Bolted to each flank of a crawler's pressure hull, this part holds the idler's tensioner and the road wheel, so that their threads stay out of the hull; 40 a year, in sea water and sand. Measured aft and up from the hull's lower front corner, the hull has M6 threads at 10, 140, 230 and 352, each at heights 14 and 116, and a flooded pocket 11 deep from (26, 24) to (338, 106). M6 screws must hold the tensioner at (73.9, 36), (73.9, 100), (117.9, 36) and (117.9, 100), its lug at (0, 40) and (0, 96), and the wheel's block at (271, 10), (271, 36), (325, 10) and (325, 36); a lug screw pulls up to 3.6 kN with 7 mm of thread engaged. A bow plate 8 thick covers the hull's front, and a battery housing starts at 382. The hull carries zinc anodes, and a serrated washer under the screw at (10, 14) must bond the plate to it.

The pull on the lug screws sets the thickness. In 8 mm plate their 7 mm of thread offers roughly π × 6 × 7 / 2 = 66 mm² in shear, so 3.6 kN gives 55 MPa, which 6061-T6 carries. A worn thread then costs a plate and not a hull.

The outline is laser-cut, 386 × 126 mm. It starts 8 mm ahead of the hull, to cover the bow plate's edge and back the lug, and stops 4 mm short of the battery housing. The holes are drilled and tapped in a jig, since a laser-cut hole makes a poor thread. Hard anodising follows, with the tapped holes plugged, since the coat would tighten their threads. A spot 12 mm across is masked on both faces round the hole at (10, 14): the bonding washer needs bare metal, and either face may lie outward.

Every hole goes straight through with no counterbore, so the same plate fits both flanks. Two more 6.6 mm holes, at (240, 27) and (260, 103), open the pocket behind near its bottom and top, so that water drains and air escapes.

The model, in build123d:

```python
"""Side plate. X points aft, from 360 behind the hull's front; Y is the height over the hull's underside.

The heights among the constants count from the ground, 72 below that underside.
"""

import math
from build123d import *

LEFT, RIGHT = SIDES = (1, -1)
TEETH, RUN_PITCHES = 40, 29
BELT_R = 130
BELT_IN, BELT_OUT = 5, 2  # rubber inside and outside the line of the track's cords, at BELT_R
PITCH = 2 * math.pi * BELT_R / TEETH
CLEAT_H = 8
AXLE_Y, AXLE_Z = RUN_PITCHES * PITCH / 2, BELT_R + BELT_OUT + CLEAT_H
WHEEL_D = 2 * (BELT_R - BELT_IN)
ROAD_D = 160
ROAD_Y = -62
ROAD_Z = AXLE_Z - (WHEEL_D - ROAD_D) / 2
BOW = -360
BELLY = 72
RIM = 198
FLANK_DRAINS = [(-120, 99), (-100, 175)]
NOSE_T = 8
SIDE_T, SIDE_ENDS, SIDE_R = 8, (BOW - NOSE_T, 18), 16
SIDE_SCREWS = [(y, z) for y in (-350, -220, -130, -8) for z in (86, 188)]
SLIDER_SCREWS = (44, 64)
SLIDER_SCREWS_Y = 32
ROAD_BLOCK_SCREWS = (54, 26)
LUG, LUG_SCREWS = (16, 70, 28), 56
LUG_Y = SIDE_ENDS[0] + LUG[0] / 2
METRIC = {3: (0.5, 2.5, 3.4, 6.5), 4: (0.7, 3.3, 4.5, 8), 5: (0.8, 4.2, 5.5, 9.5), 6: (1, 5, 6.6, 11),
          8: (1.25, 6.8, 9, 15), 10: (1.5, 8.5, 11, 18), 12: (1.5, 10.5, 13, 20), 16: (2, 14, 17, 26)}
DOWN = (Align.CENTER, Align.CENTER, Align.MAX)
CUT = Mode.SUBTRACT


def corners(across, along):
    return [(i * across / 2, j * along / 2) for i in SIDES for j in SIDES]


def drilled(diameter, depth):
    Cylinder(diameter / 2, depth, align=DOWN, mode=CUT)


def clearance(size, depth, sink=0):
    drilled(METRIC[size][2], depth)
    if sink:
        drilled(METRIC[size][3], sink)


def rounded(width, length, radius, z=0, at=(0, 0)):
    with BuildSketch(Plane.XY.offset(z)) as sketch:
        with Locations(at):
            RectangleRounded(width, length, radius)
    return sketch.sketch


SLIDER_BOLTS = [(-AXLE_Y + SLIDER_SCREWS_Y + y, AXLE_Z + z) for y, z in corners(*SLIDER_SCREWS)]
ROAD_BOLTS = [(ROAD_Y + y, ROAD_Z + z) for y, z in corners(*ROAD_BLOCK_SCREWS)]
LUG_BOLTS = [(LUG_Y, AXLE_Z + s * LUG_SCREWS / 2) for s in SIDES]

with BuildPart() as plate:
    extrude(rounded(SIDE_ENDS[1] - SIDE_ENDS[0], RIM - BELLY, SIDE_R, at=(sum(SIDE_ENDS) / 2, (RIM - BELLY) / 2)), SIDE_T)
    with Locations((0, -BELLY, SIDE_T)):
        with Locations(SIDE_SCREWS + FLANK_DRAINS):
            clearance(6, SIDE_T)
        with Locations(SLIDER_BOLTS + ROAD_BOLTS + LUG_BOLTS):
            drilled(6, SIDE_T)

result = plate.part
```
